- Five of these pillars hold the deck of a reception robot above its chassis; the whole upper body stands on them.
- Chassis plate: 4 mm steel, top face the datum. Deck: 3 mm steel, underside 136 above it. Both have 6.6 holes in line with each pillar, for M6 x 16 screws from outside.
- At two of the five places an opening in the chassis plate comes within 8 of the pillar's axis, and a strap's foot within 10.
- Sideways load: a guest's 100 N push on the body. In the worst case one pillar takes it all.
- Yearly need: 1,000.

The pillars set the deck's height and keep it parallel to the chassis, so what matters is equal length and square ends. I saw them from 6061 bar, then face, chamfer and tap both ends on the lathe.

The diameter is 16. That is the largest that still stands wholly on the plate beside the opening, and it clears the strap's foot by 2. It is stiff enough: held at both ends, one pillar under the full 100 N bends with 100 x 68 = 6,800 N mm, or 17 MPa.

Each end has an M6 thread 16 deep. The screws reach 12 into it through the chassis and 13 through the deck, about two diameters in aluminium. Both ends are alike, so a pillar can't go in upside down.

The part in build123d (millimetres):

```python
"""Deck spacer."""

from build123d import *

DECK_Z = 210  # the deck's underside, above the floor
PITCH = {3: 0.5, 4: 0.7, 5: 0.8, 6: 1, 8: 1.25}
TAP_DRILL = {3: 2.5, 4: 3.3, 5: 4.2, 6: 5, 8: 6.8}
LEAD_IN = 0.5
CHASSIS_Z = 70
CHASSIS_T = 4
CHASSIS_TOP = CHASSIS_Z + CHASSIS_T
SPACER_D = 16
SPACER_TAP = 16
DOWN = (Align.CENTER, Align.CENTER, Align.MAX)


def bores(places, d, depth):
    with Locations(*places):
        Cylinder(d / 2, depth, align=DOWN, mode=Mode.SUBTRACT)


def tapped(places, d, depth):
    """Blind threads, drilled three pitches deeper."""
    bores(places, d, depth)
    bores(places, TAP_DRILL[d], depth + 3 * PITCH[d])


def turned(*corners):
    """Revolves corners (diameter, z, and a chamfer if there is one) about z."""
    with BuildSketch(Plane.XZ) as half:
        Polygon(*[(d / 2, z) for d, z, *_ in corners], align=None)
        for d, z, *edge in corners:
            if edge:
                chamfer(half.vertices().sort_by_distance((d / 2, z))[0], edge[0])
    revolve(half.sketch, Axis.Z)


length = DECK_Z - CHASSIS_TOP
with BuildPart() as spacer:
    turned((0, 0), (SPACER_D, 0, LEAD_IN), (SPACER_D, length, LEAD_IN), (0, length))
    tapped([Pos(0, 0, length), Rot(180, 0, 0)], 6, SPACER_TAP)

result = spacer.part
```
